Please design the plate that a press's ram pushes against. The full 196 kN arrives from below through a flat steel face 42 mm across, at the plate's centre, which is the datum.

Above it, and welded to it, run two S355 channels, 100 mm tall. Their webs' inner faces are 101 mm apart and their 48 mm flanges point outward, 197 mm over all. A rib 20 mm thick and 90 mm tall stands on the plate across the middle, from web to web. The channels are held 268 mm either side of the centre; each has 36.5 cm³ and would yield at the middle without help from your plate. A locating ring, 60 mm across, is welded underneath.

Return springs pass 173 mm either side, so stay within 165 mm. Thickness costs working height: 25 mm at most. 3,000 a year, in damp workshops.

A plain rectangle of S355 does this, laser-cut from 20 mm plate with 2 mm corner radii and coated with the welded beam.

The ram's face presses on 1,385 mm², which is 142 MPa and well below yield. Across the gap the bending is 98 kN x 41.6 mm, or 4.1 kNm. Counting only the strip under the rib, 20 mm wide and 110 mm deep with the rib, that gives 101 MPa. Without the rib the whole plate would see at least 306 MPa, so the two belong together.

The length follows from the channels. At 200 mm, the bare channel starts 168 mm from its bolts, where it sees 225 MPa; at the centre it would see 359 MPa. The width is 197 mm, so that both flanges rest on the plate over their full width.

CAD program (FreeCAD, mm):

```python
"""Thrust plate."""

import FreeCAD as App
import Part
from FreeCAD import Vector

PLATE_R = 2
CHANNEL_W = 100
CHANNEL_H = 48
BEAM_GAP = CHANNEL_W + 1  # between the channels' webs; the press's uprights, 100 mm wide, fit between them with 1 mm to spare for the coating
THRUST_W, THRUST_T = 200, 20
DEPTH = BEAM_GAP + 2 * CHANNEL_H

plate = Part.makeBox(THRUST_W, DEPTH, THRUST_T, Vector(-THRUST_W / 2, -DEPTH / 2, 0))
upright_edges = [e for e in plate.Edges if e.BoundBox.ZLength > THRUST_T / 2]
result = plate.makeFillet(PLATE_R, upright_edges)

Part.show(result)
```
